This is the fixed rail of a small crossed roller guide with 30 mm of travel; a table with two equal outer rails, level with it when retracted, runs along it. 1,200 a year, dry and indoors.

Datum: middle of the lower rear edge, on an aluminium body that ends 97.5 mm ahead of it.
- Rollers: 6 mm diameter, crossed at 90°, in bought cages 63 mm long. Their centres run 5.75 mm up, 15.75 mm to each side. The outer rails leave a gap of 1.5 mm. An end roller may see 1.6 kN, about 2,150 MPa.
- Held by M4 x 16 screws, head 7 x 4 mm, at 26.5, 44.5, 70.5 and 88.5 mm. Two 4 mm dowels stand up 6 mm at 35.5 and 79.5.
- 10 mm screw heads must pass through at 14.5 and 58.5 mm.
- M4 cage stops screw into the front end, 8 mm each side of the middle, 6 mm deep.
- The table's roof is 14 mm up.

At 2,150 MPa the tracks have to be hard, so the rail is O1 tool steel: milled soft, hardened, then ground on its seats and vees. All holes are made before hardening.

At full travel the rails must still overlap by a whole cage, so this one must be at least 63 + 30 = 93 mm long. I make it 96, which leaves the cage 3 mm at full travel. The roller line and the gap fix the width at 30 mm; a height of 11.5 puts the vees in the middle.

Each 90° vee is about 3.5 mm deep, with a relief 1 mm wide at its root where the grinding wheel runs out. The ends are flared, so the cage's first rollers find their way in.

The screw heads sink 4.4 mm, 0.4 mm below the top. Those counterbores have R0.5 corners against cracks in the quench. Two 11 mm holes let the mounting screws through, and the dowel holes are 4.07 mm for an easy fit.

CAD program (CadQuery, mm):

```python
"""Centre rail. Origin: the middle of the lower rear edge."""

import math
import cadquery as cq

PITCH = {4: 0.7, 5: 0.8, 6: 1.0, 8: 1.25, 20: 1.5}  # ISO metric threads; M20 is fine
CLEARANCE = {4: 4.5, 5: 5.5, 6: 6.6}  # ISO 273 medium
BREAK = 0.3  # broken edges and mouths
MOUNT_XS = (17, 61)
ACCESS_D = 11
RAIL_X = 2.5
RAIL_H = 11.5
RAIL_L = 96
CENTRE_RAIL_W = 30
RAIL_GAP = 1.5
CENTRE_SCREW_XS, CENTRE_DOWEL_XS = (29, 47, 73, 91), (38, 82)  # from the body's rear; the table's access holes pass over each screw
RAIL_THREAD = 4
RAIL_SINK_D = 8
CENTRE_SINK = 4.4
CENTRE_SINK_R = 0.5
ROLLER_D = 6
ROLLER_PRELOAD = 0.002  # by which the set screws squeeze each roller
VEE_DEPTH = (ROLLER_D - ROLLER_PRELOAD) / math.sqrt(2) - RAIL_GAP / 2  # 90 degree raceway, from the rail's face
RELIEF_W, RELIEF_DEPTH = 1, 3.7  # run-out for the grinding wheel
VEE_LEAD_D, VEE_LEAD_OUT = 9, 1  # a countersink beyond each end flares the vee for the cage
END_THREAD = 4
END_SCREW_L = 6
END_SCREW_IN = 7
CENTRE_END_Z = CENTRE_RAIL_W / 2 - END_SCREW_IN
DOWEL_SLIP = 4.07
SIDES = (1, -1)


def tapped_depth(size, engaged):
    """A thread runs two pitches past its screw's tip."""
    return engaged + 2 * PITCH[size]


END_TAPPED = tapped_depth(END_THREAD, END_SCREW_L)


def pilot_depth(size, depth):
    """A tap drill runs two pitches past its thread."""
    return depth + 2 * PITCH[size]


def tap_drill(size):
    return round(size - PITCH[size] + 0.01, 1)


def plain_hole(places, d, depth=None):
    """A hole with a 45 degree lead-in."""
    return places.cskHole(d, d + 2 * BREAK, 90, depth)


def raceway(face_z, way):
    """The vee along a rail and its relief, cut from the rail's face in the direction way and flared at both ends."""
    half = [(VEE_DEPTH, 0), (RELIEF_W / 2, VEE_DEPTH - RELIEF_W / 2), (RELIEF_W / 2, RELIEF_DEPTH)]
    corners = half + [(-y, z) for y, z in reversed(half)]
    vee = (
        cq.Workplane("YZ")
        .polyline([(RAIL_H / 2 + y, face_z + way * z) for y, z in corners])
        .close()
        .extrude(RAIL_L)
    )
    for x in (-VEE_LEAD_OUT, RAIL_L + VEE_LEAD_OUT):
        vee = vee.union(
            cq.Workplane(
                obj=cq.Solid.makeCone(
                    VEE_LEAD_D / 2,
                    0,
                    VEE_LEAD_D / 2,
                    pnt=cq.Vector(x, RAIL_H / 2, face_z),
                    dir=cq.Vector(0, 0, way),
                )
            )
        )
    return vee


top = cq.Workplane("ZX", origin=(0, RAIL_H, 0))
bottom = cq.Workplane("XZ")
end = cq.Workplane("YZ", origin=(RAIL_L, RAIL_H / 2, 0))

rail = (
    cq.Workplane("XY")
    .box(RAIL_L, RAIL_H, CENTRE_RAIL_W, centered=(False, False, True))
    .edges("|X")
    .chamfer(BREAK)
)
for side in SIDES:
    rail = rail.cut(raceway(side * CENTRE_RAIL_W / 2, -side))

screws = [(0, x - RAIL_X) for x in CENTRE_SCREW_XS]
rail = plain_hole(rail.copyWorkplane(top).pushPoints(screws), RAIL_SINK_D, CENTRE_SINK)
rail = rail.pushPoints(screws).hole(CLEARANCE[RAIL_THREAD])
rail = (
    rail.edges("%CIRCLE")
    .filter(lambda edge: math.isclose(edge.radius(), RAIL_SINK_D / 2, abs_tol=1e-4))
    .filter(lambda edge: edge.Center().y < RAIL_H - CENTRE_SINK / 2)
    .fillet(CENTRE_SINK_R)  # against cracks in the quench
)

rail = plain_hole(rail.copyWorkplane(top).pushPoints([(0, x - RAIL_X) for x in MOUNT_XS]), ACCESS_D)
rail = plain_hole(rail.copyWorkplane(bottom).pushPoints([(x - RAIL_X, 0) for x in CENTRE_DOWEL_XS]), DOWEL_SLIP)

end_screws = [(0, side * CENTRE_END_Z) for side in SIDES]
rail = plain_hole(rail.copyWorkplane(end).pushPoints(end_screws), END_THREAD, END_TAPPED)
rail = rail.pushPoints(end_screws).hole(tap_drill(END_THREAD), pilot_depth(END_THREAD, END_TAPPED))

result = rail
```
